This is the underside of a drone's centre wing, 1,200 wide with a 345 chord. It closes the wing box, which must carry 52 N·m of twist from each tail boom inward to the pod.

Measure from the leading edge and the centre line. The underside is flat from 42 aft; ahead of that it curves up into a solid nose strip, through radii of 200 and then 27. The nose strip has a rebate that ends 8 aft. The box encloses about 10,800 mm².

Four lugs hang down into the pod at 45 to 65 out, from 78 to 86 and from 238 to 246 aft. Leads and parachute lines also pass there. The boom ribs' outer faces are 24 either side of 394 out, and drop below the wing from 180 aft. A bolt with an 8.5 mm head is reached from below at 540 out, 100 aft. Yearly need: 150.

Twist sets the thickness. 52 N·m over twice 10,800 mm² is 2.4 N/mm, or 4 MPa in 0.6 mm of plywood. The grain runs at 45 degrees, along the pull and push that this shear makes.

The blank is cut flat on the laser and bent hot over a form. It curves in one direction only, so no mould is needed. It starts 3 mm behind the leading edge and laps 5 mm on to the nose strip.

One opening, 132 wide from 22 to 246 aft, lets the lugs, leads and lines through; its rear edge is level with the rear lugs' faces. Two notches 48.6 wide run from 176 to the trailing edge and leave 0.3 beside each boom rib. An 11 mm hole at each end lets the bolt and its key through, so the outer wing comes off without opening the skin.

CAD program (CadQuery, mm):

```python
"""Centre lower skin."""

import math
import cadquery as cq

SIDES = (-1, 1)  # right, left
CHORD = 345
LOWER = ((1, 6, 60), (1, 27, 22), (1, 200, 8))  # flat-bottomed section
SKIN = 0.6
CENTRE_HALF = 600
THICK_RIB = 6
METAL_RIB, SADDLE_RIB_X, NOSE_BLOCK_END = 2, 72, 22  # boom ribs twist the tail's load into spar and skins, and doubled saddle ribs hand it to the rear lugs
SPAR_Y = 100
JOINER_BOLT_X = 540
KEY_HOLE = 11
WELL = (SADDLE_RIB_X - THICK_RIB, NOSE_BLOCK_END, 246)  # opening over the pod: half width, front, rear
BOOM_X = 394
BOOM_RIB_GAP = 22
NOTCH_HALF = BOOM_RIB_GAP + METAL_RIB + 0.3
LOWER_NOTCH_Y = 176


def sin(degrees):
    return math.sin(math.radians(degrees))


def cos(degrees):
    return math.cos(math.radians(degrees))


def surface(steps, end, inset=0.0, side=1, lift=0.0):
    """One side of an aerofoil, inset from the outside: its flats as two points and its arcs as three. The last flat runs to end."""
    at, heading, runs = cq.Vector(0, 0), 90, []
    inward = lambda h: cq.Vector(sin(h), -cos(h))
    for flat, radius, angle in (*steps, (None, 0, 0)):
        after = at + cq.Vector(cos(heading), sin(heading)) * (flat or (end - at.x) / cos(heading))
        runs.append([at + inward(heading) * inset, after + inward(heading) * inset])
        if radius:
            centre = after + inward(heading) * radius
            runs.append([centre - inward(heading - angle * k / 2) * (radius - inset) for k in range(3)])
            heading -= angle
            at = centre - inward(heading) * radius
    return [[(p.x, lift + side * p.y) for p in run] for run in runs]


def draw(section, runs):
    """Continues a section along such a line."""
    for run in runs:
        section = section.lineTo(*run[1]) if len(run) == 2 else section.threePointArc(run[1], run[2])
    return section


EDGE_Z = surface(LOWER, CHORD)[-1][-1][1]  # the leading edge above the flat bottom


def skin_section(plane, steps, end, thickness, side=1, lift=0.0):
    """A skin begins behind the first bend, which is the leading edge's own."""
    outer = surface(steps, end, 0, side, lift)[2:]
    inner = [run[::-1] for run in reversed(surface(steps, end, thickness, side, lift)[2:])]
    section = draw(plane.moveTo(*outer[0][0]), outer).lineTo(*inner[0][0])
    return draw(section, inner).close()


skin = skin_section(
    cq.Workplane("YZ", origin=(-CENTRE_HALF, 0, 0)), LOWER, CHORD, SKIN, -1, EDGE_Z
).extrude(2 * CENTRE_HALF)

below = cq.Workplane("XY", origin=(0, 0, -1))
well = below.pushPoints([(0, WELL[1])]).box(
    2 * WELL[0], WELL[2] - WELL[1], 3, centered=(True, False, False)
)
notches = below.pushPoints([(side * BOOM_X, LOWER_NOTCH_Y) for side in SIDES]).box(
    2 * NOTCH_HALF, CHORD + 1 - LOWER_NOTCH_Y, 3, centered=(True, False, False)
)
key_holes = (
    below.pushPoints([(side * JOINER_BOLT_X, SPAR_Y) for side in SIDES])
    .circle(KEY_HOLE / 2)
    .extrude(3)
)

result = skin.cut(well).cut(notches).cut(key_holes)
```
